- Closes the rear of a servo motor over its encoder and carries the encoder's connector.
- Datum: joint face on the rear shield, stations positive rearward; angles from the connector side.
- Rear shield: centring boss 65.92 mm, 5 high, with an O-ring of 1.5 cord; M3 threads at radius 43, at 60, 180 and 300°. Its joint face is 94 mm across, with an extension 40.6 wide to 50 from the axis.
- Encoder: 37 mm across, ends at 30.5; coupling feet reach radius 32 at station 5; leads loop round it out to radius 31 at 26.
- Connector: flange 38 square, four M3 on 29.4 square, rear barrel 28.5 mm; barrel and solder cups reach 10 behind the flange. It points sideways.
- End before station 65.
- Oil, coolant, IP65; knocks in parcels.
- 20,000 a year.

A thin closed shell with a side opening, in this quantity, is a die casting in A380. One slide forms the connector window; the rest draws straight off the joint face with about a degree of draft.

The connector decides the size. Its 38 mm flange centred at station 23 spans 4 to 42, so the cap is 43 mm long. The pad stands 50 mm from the axis. With a 0.8 mm gasket the solder cups then end at radius 40.8, nearly 10 mm outside the lead loop. The tapered window, about 33 mm wide, clears the 28.5 mm barrel and leaves metal round the four M3 threads.

Inside, the room narrows from 65.5 to about 63.4 mm, and the end wall is 3 mm. Only the joint face, the 66 mm centring bore, the pad and the holes are machined. Shallow ribs, 15° apart, run along the outside beside the pad, and a 94 mm flange takes the three screws. The outside is painted.

The part in build123d (millimetres):

```python
"""Encoder cap."""

from functools import cache
from math import cos, radians, sin, tan
from build123d import *

HOUSING_AT, HOUSING_L = 18, 140
REAR_AT = HOUSING_AT + HOUSING_L
REAR_BOSS_H = 15
CAP_AT, CAP_L = REAR_AT + REAR_BOSS_H, 43
THREADS = {2.5: (0.45, 2.05, 2.9), 3: (0.5, 2.5, 3.4), 4: (0.7, 3.3, 4.5), 6: (1, 5, 6.6)}
STOCK = 0.5
LEAD_IN, THROUGH = 0.5, 150
BOSS_D = 94
PLATEAU_D, PLATEAU_H = 66, REAR_BOSS_H + 5  # centres the cap and carries the encoder
CAP_FLANGE_T, COLLAR_D, COLLAR_H = 3.5, 79, 8.5
CAP_ROOT_D, CAP_RIB_D, CAP_RIBS, CAP_RIB_W = 71, 74.2, 24, 5.6
CAP_PAD_R, CAP_PAD_W = 50, 40.6
CAP_SCREW_R, CAP_SCREW_ANGLES = 43, (60, 180, 300)
CAP_END_T, CAP_WINDOW_D, CAP_POCKET_DEPTH = 3, 33, 4.6  # the pad is cored from the joint face
SIGNAL_AT = 196
SHELL_PITCH = 29.4


def polar(r, angle):
    return r * cos(radians(angle)), r * sin(radians(angle))


def turned_by(point, angle):
    x, y, *rest = point
    c, s = polar(1, angle)
    return (x * c - y * s, x * s + y * c, *rest)


def around(points, count):
    return [turned_by(p, 360 * k / count) for k in range(count) for p in points]


def rounded(before, corner, after):
    """The arc that rounds a corner (x, y, radius): its start, middle and end."""
    point = Vector(*corner[:2])
    if len(corner) < 3:
        return point, point, point
    back, on = (Vector(*before[:2]) - point).normalized(), (Vector(*after[:2]) - point).normalized()
    half, radius = radians(back.get_angle(on)) / 2, corner[2]
    return point + back * radius / tan(half), point + (back + on).normalized() * (radius / sin(half) - radius), point + on * radius / tan(half)


def outline(points, plane=Plane.XY):
    """A closed sketch through corners (x, y) or (x, y, corner radius)."""
    arcs = [rounded(points[k - 2], points[k - 1], points[k]) for k in range(len(points))]
    edges = []
    for arc, following in zip(arcs, arcs[1:] + arcs[:1]):
        if arc[0] != arc[2]:
            edges.append(Edge.make_three_point_arc(*arc))
        edges.append(Edge.make_line(arc[2], following[0]))
    with BuildSketch(plane) as sketch:
        add(Face(Wire(edges)))
    return sketch.sketch


def section(points):
    """Half a section, (r, z), for a revolve about Z."""
    return outline(points, Plane.XZ)


def tap_drill_depth(size, depth):
    return depth + 2 * THREADS[size][0]


@cache
def tapped(size, depth):
    """A blind tapped hole from z = 0 downward, with its tap drill's point."""
    core, floor = THREADS[size][1] / 2, -tap_drill_depth(size, depth)
    with BuildPart() as hole:
        revolve(section([(0, 0), (size / 2, 0), (size / 2, -depth), (core, -depth), (core, floor), (0, floor - core / tan(radians(59)))]), Axis.Z)
    return hole.part


def facing_side(r, z):
    """A face at r that looks toward the receptacles; its x runs to the rear and its y up."""
    return Plane((r, 0, z), x_dir=(0, 0, 1), z_dir=(1, 0, 0))


M3_DEPTH = 6.5
CAP_SCREWS = [polar(CAP_SCREW_R, a) for a in CAP_SCREW_ANGLES]
CAP_BORE_L = PLATEAU_H - REAR_BOSS_H + 0.5
CAP_ROOM = [(0, -1), (PLATEAU_D / 2 - 0.25, -1), (PLATEAU_D / 2 - 1.3, CAP_L - CAP_END_T, 2), (0, CAP_L - CAP_END_T)]
CAP_WINDOW = [(0, 20), (CAP_WINDOW_D / 2 - 0.7, 20), (CAP_WINDOW_D / 2, CAP_PAD_R + 3), (0, CAP_PAD_R + 3)]


def cap_window():
    """The cored passage from the pad into the cap."""
    with BuildPart() as window:
        revolve(section(CAP_WINDOW), Axis.Z)
    return facing_side(0, SIGNAL_AT - CAP_AT) * window.part


def cap_ribs(z):
    """The ribbed section of the cap at z, which narrows by one degree of draft."""
    inset = (z - COLLAR_H) * tan(radians(1))
    root, crest, half = CAP_ROOT_D / 2 - 0.3 - inset, CAP_RIB_D / 2 - inset, CAP_RIB_W / 2 - 0.55 * inset
    rib = [(root, -half - 0.7, 0.6), (crest, 0.5 - half, 1), (crest, half - 0.5, 1), (root, half + 0.7, 0.6)]
    return outline(around(rib, CAP_RIBS), Plane.XY.offset(z))


@cache
def encoder_cap_casting():
    window = cap_window()
    with BuildPart() as casting:
        revolve(section([(0, -STOCK), (BOSS_D / 2, -STOCK), (BOSS_D / 2 - 0.2, CAP_FLANGE_T, 0.6), (COLLAR_D / 2 + 0.2, CAP_FLANGE_T, 2.5),
                         (COLLAR_D / 2, COLLAR_H, 0.8), (0, COLLAR_H)]), Axis.Z)
        with BuildSketch(Plane.XY.offset(CAP_FLANGE_T)):
            with Locations(*CAP_SCREWS):
                Circle(3.3)
        extrude(amount=COLLAR_H, taper=-3, mode=Mode.SUBTRACT)
        loft([cap_ribs(COLLAR_H), cap_ribs(CAP_L)], ruled=True)
        # Pad of the encoder receptacle
        with BuildSketch(Plane.XY.offset(-STOCK)):
            with Locations((20, 0)):
                Rectangle(CAP_PAD_R + 0.9 - 20, CAP_PAD_W, align=(Align.MIN, Align.CENTER))
        extrude(amount=CAP_L + STOCK, taper=0.8)
        with BuildSketch(Plane.XY.offset(-STOCK)) as pocket:
            with Locations((CAP_PAD_R - CAP_END_T, 0)):
                Rectangle(20, CAP_PAD_W - 2 * CAP_END_T, align=(Align.MAX, Align.CENTER))
            Circle(PLATEAU_D / 2 + CAP_END_T, mode=Mode.SUBTRACT)
            fillet(pocket.vertices(), 1.5)
        extrude(amount=CAP_POCKET_DEPTH + STOCK, taper=3, mode=Mode.SUBTRACT)
        revolve(section(CAP_ROOM), Axis.Z, mode=Mode.SUBTRACT)
        add(window, mode=Mode.SUBTRACT)
    return casting.part


casting, m3 = encoder_cap_casting(), tapped(3, M3_DEPTH)
pad, bore = facing_side(CAP_PAD_R, SIGNAL_AT - CAP_AT), PLATEAU_D / 2
with BuildPart() as cap:
    add(casting)
    split(bisect_by=Plane.XY)
    split(bisect_by=pad, keep=Keep.BOTTOM)
    revolve(section([(0, 0), (bore + LEAD_IN, 0), (bore, LEAD_IN), (bore, CAP_BORE_L), (0, CAP_BORE_L)]), Axis.Z, mode=Mode.SUBTRACT)
    with Locations(*CAP_SCREWS):
        Hole(THREADS[3][2] / 2, THROUGH)
    with Locations(pad):
        with GridLocations(SHELL_PITCH, SHELL_PITCH, 2, 2):
            add(m3, mode=Mode.SUBTRACT)

result = cap.part
```
